The moving end of an energy chain has to be carried beside and above a robot track's carriage. Datum: the carriage's top face and the middle of the chain end's screw pattern, which is four M8 holes, 140 mm across the track and 40 mm along it. The chain end's base must sit 177 mm above the face. The carriage's edge is 8 mm inboard of the datum, so half the chain hangs outside it. Along the track there is room for 83 mm ahead and 72 mm behind, where the drive begins. Inboard, an oil tube stands at 285 mm. Chain and cables weigh down with about 250 N and tug back and forth at every start and stop. Two gussets, drawn separately, will be welded into the corners on the centreline; leave them space. Painted, indoors, 60 a year.

The chain end needs a shelf out over the edge and the carriage offers a face further in, so one plate folded to a Z joins them. Laser-cut S235, 6.35 mm thick, needs two bends and no tooling of its own.

The web stands 140 mm inboard of the chain's middle. Without gussets, 250 N there gives 35 N m on 927 mm³, or 38 MPa. Strength is therefore no problem; the gussets are there against shaking.

- Shelf: its top is at 177 mm, and it reaches 112 mm beyond the chain's middle, under the full width of the end fitting. Four 9 mm holes match its pattern.
- Foot: it points inboard and ends 228 mm from the datum, well short of the oil tube. Two 13.5 mm holes for M12 screws lie 92 mm apart, one each side of the gusset, where a key reaches them from above.
- Width: 138 mm, which leaves 3 mm to the drive.

The model, in FreeCAD:

```python
"""Chain bracket. Its origin lies on the carriage's top face, at the web's inboard face, 140 inboard of the middle of the chain end's screws; x points inboard, y along the track, z up."""

import math

import FreeCAD as App
import Part
from FreeCAD import Vector

THIN, MEDIUM, THICK = 3.04, 4.76, 6.35
BEND = {THIN: 4, MEDIUM: 6, THICK: 8}
CLEAR = {5: 5.5, 6: 6.6, 8: 9, 10: 11, 12: 13.5, 16: 17.5}
MOUNT_Z = 450
CHAIN_H = 86
CHAIN_X = -700
CHAIN_SCREWS = [(x, y) for x in (-70, 70) for y in (61, 101)]
MOVING_END = (1232, 670)
BRACKET_Y, BRACKET_W, BRACKET_WEB, BRACKET_TOE, BRACKET_TIP = 1313, 138, -560, -472, -812
BRACKET_H = MOVING_END[1] - CHAIN_H / 2 - MOUNT_Z
BRACKET_SCREWS = [(-495, BRACKET_Y - 46), (-495, BRACKET_Y + 46)]


def bent_section(toe, tip, height, t, y):
    """The section of sheet t thick, bent from the toe up the web and out to the tip, in the plane at y."""
    inner = BEND[t]
    outer = inner + t

    def point(x, z):
        return Vector(x, y, z)

    def line(start, end):
        return Part.LineSegment(point(*start), point(*end)).toShape()

    def bend(centre, radius, start, end):
        """A quarter circle between two angles in degrees."""
        angles = [math.radians(a) for a in (start, (start + end) / 2, end)]
        return Part.Arc(*[point(centre[0] + radius * math.cos(a), centre[1] + radius * math.sin(a)) for a in angles]).toShape()

    low = (inner, outer)
    high = (-outer, height - outer)
    return Part.Face(Part.Wire([
        line((toe, 0), (inner, 0)),
        bend(low, outer, 270, 180),
        line((-t, outer), (-t, height - outer)),
        bend(high, inner, 0, 90),
        line((-outer, height - t), (tip, height - t)),
        line((tip, height - t), (tip, height)),
        line((tip, height), (-outer, height)),
        bend(high, outer, 90, 0),
        line((0, height - outer), (0, outer)),
        bend(low, inner, 180, 270),
        line((inner, t), (toe, t)),
        line((toe, t), (toe, 0)),
    ]))


BRACKET_HOLES = [(x - BRACKET_WEB, y - BRACKET_Y) for x, y in BRACKET_SCREWS]
MOVING_END_HOLES = [(CHAIN_X + x, MOVING_END[0] + y) for x, y in CHAIN_SCREWS]

section = bent_section(BRACKET_TOE - BRACKET_WEB, BRACKET_TIP - BRACKET_WEB, BRACKET_H, THICK, -BRACKET_W / 2)
bracket = section.extrude(Vector(0, BRACKET_W, 0))

holes = [Part.makeCylinder(CLEAR[12] / 2, BRACKET_H + 2, Vector(x, y, -1)) for x, y in BRACKET_HOLES]
holes += [Part.makeCylinder(CLEAR[8] / 2, BRACKET_H + 2, Vector(x - BRACKET_WEB, y - BRACKET_Y, -1)) for x, y in MOVING_END_HOLES]
bracket = bracket.cut(holes)

result = bracket
Part.show(result)
```
